- Lid over the end of a snake robot's last hinge; keeps ladder rungs off the wires there. There are two, on opposite sides, 4 a year.
- Datum: hinge axis z, x aft; the lid is on +z.
- Seat on the tail: flat at z = 18, in a recess 28.4 mm wide that ends at x = 43.2. M2 threads at x = 39, y = ±9.5.
- Outside: body radius 28 mm, drawn in behind x = 30 as an ellipse that ends at x = 60.
- Below lies a bracket arm to x = 34.75, hub 22 mm wide, then 18. Its top is at z = 21.0 with full width to x = 10, or at 21.3 with a round hub; one lid fits both.
- Wires on the arm reach z = 23.5, swing sideways at the hinge, and go down near x = 38 within y ±3.
- The skin ahead ends 14.5 mm before the axis and turns ±90°.
- A rung may press with 53 N.

The lid has to miss a moving edge, moving wires and two kinds of bracket arm.

Its rounded front stays at least 0.5 mm short of the turning skin. The roof over the wires is at z = 24 and rises toward the tip, which bends most under a rung. On both sides of the wires there are pads with two steps, 0.1 mm above the arm at either height. A pressed lid therefore lands on metal before it pinches a wire.

Further aft a channel leads the wires back, and a slot 6 mm wide lets them down into the tail. Beside and behind it the lid is solid down to the seat. Two M2 screws clamp 2 mm of it, with their heads sunk below the skin.

The outside follows the body and then the tail's ellipse, so no step is left for a rung. It is ABS, printed on its underside with the skin up.

CAD program (CadQuery, mm):

```python
"""Tail ear. Covers the last axis."""

import cadquery as cq

LINK = 70
BODY_R = 28
WALL = 2
GAP = 0.5  # between shells that pass each other
FIT = 0.2  # between a shell and what it lies on
M2 = 2
CLEAR = {M2: 2.4}
M2_SINK = 4.6
SERVO_L = 46.5
SERVO_NOSE = 11.25
SERVO_TAIL = SERVO_L - SERVO_NOSE
HORN_SPAN = 38  # over horn and idler
SERVO_END = LINK - SERVO_TAIL  # the far end, in the link's frame
FORK_T = 2
FORK_W, FORK_WAIST = 22, 18  # across hubs and web, and across arms and bends
HUB_SHOULDER = (10, 12)  # where the horn's hub narrows to its arm; the ear's pads bear on these shoulders
FORK_PLAY = 0.3  # the fork slides on with this clearance; then its screws draw the idler, which floats on its stub, out to the arm
HORN_ARM = HORN_SPAN / 2 + FORK_T  # the arms' outer faces
IDLER_ARM = HORN_ARM + FORK_PLAY
EAR_R, EAR_TIP_R, EAR_TAPER = 14, 12.8, 10
EAR_UNDER = 18
EAR_ROOF = 24  # the ear's front is open up to its roof, over the hub and the wires
TIP_ROOF, TIP_ROOF_AT = 24.9, -10  # ahead of the pads the roof rises, so that it stays off the wires when a rung bends the tip
PAD_PLAY = 0.1  # until an ear that a rung presses bears on the horn's shoulders, or with its pads' higher step on the idler's arm
PADS_FROM, PADS_Y, PADS_R = 4, (9, 5), 5  # the wires swing between the pads, which flare toward the axis
EAR_EDGE, EAR_EDGE_R = 2.8, 11
WIRE_WAY = (17, SERVO_END + FIT)  # the channel that leads the wires aft, from the pads to the slot
TAIL_L, TAIL_TAPER = 60, 30
TAIL_EAR_END = 43
TAIL_DUCT_W, TAIL_DUCT = 6, ((45, 3.5), (42, 5), (40.5, 9), (40, EAR_UNDER))  # from the lead to each ear
TAIL_EAR_SCREW = (39, 9.5)
SIDES = (1, -1)


def both_sides(half):
    """An outline from its points on one side of the spine."""
    return [*half, *((x, -y) for x, y in reversed(half))]


def cut_screw_seats(body, places, z):
    """Clearance and a sunk seat for M2 screws whose heads bear at the places."""
    seats = cq.Workplane("XY", origin=(0, 0, z))
    return (
        body
        .cut(seats.pushPoints(places).circle(CLEAR[M2] / 2).extrude(-BODY_R))
        .cut(
            cq.Workplane("XY", origin=(0, 0, z))
            .pushPoints(places)
            .circle(M2_SINK / 2)
            .extrude(BODY_R)
        )
    )


EAR_SCREWS = [(TAIL_EAR_SCREW[0], side * TAIL_EAR_SCREW[1]) for side in SIDES]


def ear_outline(end):
    """An ear and the strip behind it, seen along its axis."""
    tip = EAR_TIP_R - EAR_R
    return (
        cq.Workplane("XY", origin=(0, 0, EAR_UNDER))
        .moveTo(tip, -EAR_TIP_R)
        .threePointArc((-EAR_R, 0), (tip, EAR_TIP_R))
        .lineTo(EAR_TAPER, EAR_R)
        .lineTo(end, EAR_R)
        .lineTo(end, -EAR_R)
        .lineTo(EAR_TAPER, -EAR_R)
        .close()
    )


def arm(height, play=0):
    """An arm of the fork, from the spine up."""
    return (
        cq.Workplane("XY")
        .box(SERVO_END + play, FORK_WAIST + 2 * play, height, centered=(False, True, False))
        .union(cq.Workplane("XY").circle(FORK_W / 2 + play).extrude(height))
    )


def shoulder_outline(play=0):
    """The shoulders behind the horn's hub, seen along its axis."""
    full, waist = FORK_W / 2 + play, FORK_WAIST / 2 + play
    return (
        cq.Workplane("XY")
        .polyline(both_sides([(HUB_SHOULDER[1] + play, waist), (HUB_SHOULDER[0] + play, full), (0, full)]))
        .close()
    )


def cut_ear(body, way_w):
    """The rounded edge of an ear, its stepped pocket for either arm of the fork, the room in which the wires swing, and their way aft."""
    edge = (
        cq.Workplane("YZ")
        .moveTo(EAR_R + FIT, BODY_R - EAR_EDGE)
        .radiusArc((EAR_R / 2, BODY_R + FIT), -EAR_EDGE_R)
        .lineTo(EAR_R + FIT, BODY_R + FIT)
        .close()
        .revolve(180, (0, 0, 0), (0, 1, 0))
    )
    swing = (
        cq.Workplane("XY")
        .polyline(both_sides([(-BODY_R, BODY_R), (PADS_FROM, BODY_R), (PADS_FROM, PADS_Y[0]), (WIRE_WAY[0], PADS_Y[1])]))
        .close()
        .extrude(EAR_ROOF)
        .edges("|Z")
        .filter(lambda e: abs(e.Center().x - PADS_FROM) < 0.1 and abs(e.Center().y) < EAR_R)
        .fillet(PADS_R)
    )
    rise = (
        cq.Workplane("XZ")
        .polyline([(-BODY_R, EAR_ROOF), (PADS_FROM, EAR_ROOF), (TIP_ROOF_AT, TIP_ROOF), (-BODY_R, TIP_ROOF)])
        .close()
        .extrude(BODY_R, both=True)
    )
    way_aft = (
        cq.Workplane("XY", origin=(WIRE_WAY[0], 0, 0))
        .box(WIRE_WAY[1] - WIRE_WAY[0], way_w, EAR_ROOF, centered=(False, True, False))
        .intersect(cq.Workplane("YZ").circle(BODY_R - WALL).extrude(LINK))
    )
    return (
        body
        .cut(edge)
        .cut(arm(IDLER_ARM + PAD_PLAY, FIT))
        .cut(shoulder_outline(FIT).extrude(HORN_ARM + PAD_PLAY))
        .cut(swing)
        .cut(rise)
        .cut(way_aft)
    )


def tail_outline(front):
    """Half the tail's section, from the blunt tip round to the front end."""
    return (
        cq.Workplane("XY")
        .moveTo(TAIL_L, 0)
        .ellipseArc(TAIL_L - TAIL_TAPER, BODY_R, 0, 90)
        .lineTo(front, BODY_R)
        .lineTo(front, 0)
        .close()
    )


ear = (
    tail_outline(-EAR_R - GAP)
    .revolve(360, (0, 0, 0), (1, 0, 0))
    .intersect(ear_outline(TAIL_EAR_END).extrude(BODY_R))
)
ear = cut_ear(ear, way_w=FORK_W)
duct = (  # the wires go down into the tail here
    cq.Workplane("XZ")
    .polyline([(SERVO_END, 0), (SERVO_END, EAR_ROOF), TAIL_DUCT[-1], (TAIL_DUCT[-1][0], 0)])
    .close()
    .extrude(TAIL_DUCT_W / 2, both=True)
)
ear = cut_screw_seats(ear.cut(duct), EAR_SCREWS, EAR_UNDER + WALL)

result = ear
```
